Our spectrophotometer selects its wavelength with a cam that swings a lever, and the lever turns the grating's shaft. Please design the lever. One nanometre is 0.031 mm at the cam, so it has to be stiff and free of play.

Measured from the shaft's axis:

- Shaft: 7.95 mm across, with a flat 3 mm from the axis. Seen from above, the flat faces 67.2 degrees anticlockwise from the line to the follower.
- Follower: a 6 mm steel pin at 48 mm, hanging down to the cam.
- Return spring: hooked on a 3 mm pin, 20 mm out on the opposite side, pulling with about 3 N. The cam answers with 3 x 20 / 48 = 1.3 N.

The lever swings between the cam's top and the dial's underside, which are 7.5 mm apart. The cam's hub, 26 mm across, rises through this space, and its axis comes within 18.6 mm of the follower's centre.

Quantity: 1,000 a year.

Loads are tiny here, and stiffness and hole positions decide the shape. A flat lever, laser-cut from 5 mm aluminium 5052, has both. Its three seats are reamed in a jig, because the 48 mm from shaft to follower sets the wavelength scale.

The long side is 10 mm wide. Under the cam's 1.3 N it bends by 1.3 x 48^3 / (3 x 70,000 x 417) = 0.0016 mm, about a twentieth of a nanometre. The tail carries only the spring and is 8 mm wide.

Round the follower the outline has a radius of 5 mm. That leaves 2 mm of metal outside the pin and 18.6 - 13 - 5 = 0.6 mm to the cam's hub, so the end cannot be much larger.

Round the shaft the radius is 9 mm, which gives the M3 set screw 5 mm of thread. Its hole points at 67.2 degrees to meet the flat squarely, and this fixes the angle between lever and grating. At 5 mm thick, the lever leaves 2.5 mm to share between cam and dial.

The model, in build123d:

```python
"""Arm."""

from math import asin, cos, degrees, radians, sin
from build123d import *

def radial(r, angle):
    return Vector(r * cos(radians(angle)), r * sin(radians(angle)))


UP = (Align.CENTER, Align.CENTER, Align.MIN)
CUT = Mode.SUBTRACT
PIN_D = 3
FOLD = 30
LINES = 1200
SET_AT = 450
SHAFT_D = 8
ARM_T = 5
ARM_L, ARM_TAIL, ARM_ANGLE, FOLLOWER_D = 48, 20, -6, 6


def grating_angle(nm):
    """First order, in degrees from the mirror position."""
    return degrees(asin(nm * LINES / 2e6 / cos(radians(FOLD / 2))))


RULED = grating_angle(SET_AT) - 1.5 * FOLD  # the way the grating looks
ARM_SCREW = RULED + 90 - ARM_ANGLE  # arm and carrier are screwed on two flats of the shaft that lie in line, which fixes the angle between them
ARM_SEATS = [(-ARM_TAIL, PIN_D, 4), (0, SHAFT_D, 9), (ARM_L, FOLLOWER_D, 5)]  # place, bore, radius round it


def arm_blank():
    with BuildSketch() as blank:
        Polygon((-ARM_TAIL, -4), (0, -4), (0, -5), (ARM_L, -5), (ARM_L, 5), (0, 5), (0, 4), (-ARM_TAIL, 4), align=None)
        for x, _, r in ARM_SEATS:
            with Locations((x, 0)):
                Circle(r)
        fillet(blank.vertices().filter_by_position(Axis.X, -10, 10).filter_by(lambda v: abs(v.Y) > 3), 3)
    return blank.sketch


with BuildPart() as arm:
    extrude(arm_blank(), ARM_T)
    for x, d, _ in ARM_SEATS:
        with Locations((x, 0)):
            Hole(d / 2)
    with Locations(Plane((0, 0, ARM_T / 2), z_dir=radial(1, ARM_SCREW))):
        Cylinder(1.5, 10, align=UP, mode=CUT)

result = arm.part
```
